Under four key caps we need one soft part that returns the caps, presses seven switches and keeps crumbs off the circuit board. Origin: middle of the large cap on the board's top face.

| Cap | Centre | Bore | Inner roof |
|---|---|---|---|
| Direction pad | (0, 0) | 26.6 mm | z = 8.2 |
| Enter | (0, -29) | 17.6 mm | z = 7.6 |
| Two small | (±17.5, 21.5) | 6.6 mm | z = 7.3 |

The switches are 1.5 mm high: four under the pad, 10.5 mm from its centre at every quarter turn, and one under the middle of each other cap. The pad rocks on its own 2.4 mm centre post, which comes down to 0.4 mm above the board. The other caps travel 0.8 mm. Board screws with 4.6 mm bosses stand at (±20.5, -19.5) and (0, 26.5). The board reaches out to x = ±25 between y = -24.5 and 32.5, and to x = ±14 from there down to y = -41.5. Indoor use, 20,000 sets a year.

Silicone springs back for years and moulds in one piece, so the mat replaces separate return springs and a seal. It is pressed in a simple two-part tool.

A web 1 mm thick hangs at z = 1.8 to 2.8 from a rim 1.5 mm wide that stands on the board. It stretches under a pressed cap and lifts it again. Under it hang no loose parts: seven 3.6 mm plungers run from the web's underside up to the caps' roofs, each 0.3 mm above its switch.

Rings on top hold the caps during assembly. They are 0.3 mm larger than the caps' bores. Moulded silicone varies by about 0.2 mm at this size, so with rings only 0.03 mm larger some caps would sit loose and drop off when the mat is turned over. The two large ones are hollow with 1.5 mm walls, which leaves the web free to flex; the small ones are solid. The caps are pushed on tilted, so that no air is shut in under them.

A 3.4 mm hole lets the pad's post through to the board. The outline, 49 x 69 mm, is drawn in round the three screws, so the rim stands unbroken on the board.

The model, in CadQuery:

```python
"""Key mat. A web that stands on the keypad board by its rim, holds each cap by a ring, and has a plunger over each switch.

Here the middle of the large cap is at (131, -57.5), and the board's top face at z = 6.5."""

import math
import cadquery as cq

THIN = 1.5  # the rim's width, and the thickness of the caps' roofs
PIN_DRAFT = 0.5
RING_GRIP = 0.3  # the rings are that much larger than the caps' bores, as moulded silicone varies by about 0.2
KEYS = {"pad": (29, 16.2, [(131, -57.5)]), "enter": (20, 15.6, [(131, -86.5)]), "small": (9, 15.3, [(113.5, -36), (148.5, -36)])}  # diameter, top, places
KEY_WALL = 1.2
MAT_Z = 8.3
PAD_PIVOT = (2.4, 0.4)  # the post that the pad key rocks on, and its gap; it lands before opposite switches can both close
KEYPAD_Z = 5.5
SMALL_PCB = 1.0


def polar(radius, angle, centre=(0, 0)):
    return (centre[0] + radius * math.cos(math.radians(angle)), centre[1] + radius * math.sin(math.radians(angle)))


def post(d, z0, z1, places, draft=0.0):
    """Round bosses or holes along Z: d across at z0, narrowing by the draft toward z1."""
    return cq.Workplane("XY", origin=(0, 0, z0)).pushPoints(places).circle(d / 2).extrude(z1 - z0, taper=draft)


MAT_OUTLINE = [(118, -98.4), (144, -98.4), (144, -82), (147, -72), (155.4, -68), (155.4, -29), (141, -29), (136, -37), (126, -37), (121, -29), (106.6, -29), (106.6, -68), (115, -72), (118, -82)]
SWITCHES = {"pad": [polar(10.5, 90 * k, KEYS["pad"][2][0]) for k in range(4)], "enter": KEYS["enter"][2], "small": KEYS["small"][2]}

web = (
    cq.Workplane("XY", origin=(0, 0, KEYPAD_Z + SMALL_PCB))
    .polyline(MAT_OUTLINE)
    .close()
    .extrude(MAT_Z + 1 - KEYPAD_Z - SMALL_PCB)
    .edges("|Z")
    .fillet(2)
)
cavity = web.faces("<Z").wires().toPending().offset2D(-THIN).extrude(MAT_Z - KEYPAD_Z - SMALL_PCB, combine=False)
mat = web.cut(cavity)

for d, top, places in KEYS.values():
    ring_d = d - 2 * KEY_WALL + RING_GRIP
    ring = post(ring_d, MAT_Z + 1, top - THIN, places, PIN_DRAFT / 2)
    if d > 10:
        ring = ring.cut(post(ring_d - 3, MAT_Z + 1, top, places))
    mat = mat.union(ring)
for kind, places in SWITCHES.items():
    mat = mat.union(post(3.6, MAT_Z, KEYS[kind][1] - THIN, places))
mat = mat.cut(post(PAD_PIVOT[0] + 1, MAT_Z, MAT_Z + 1, KEYS["pad"][2]))

result = mat
```
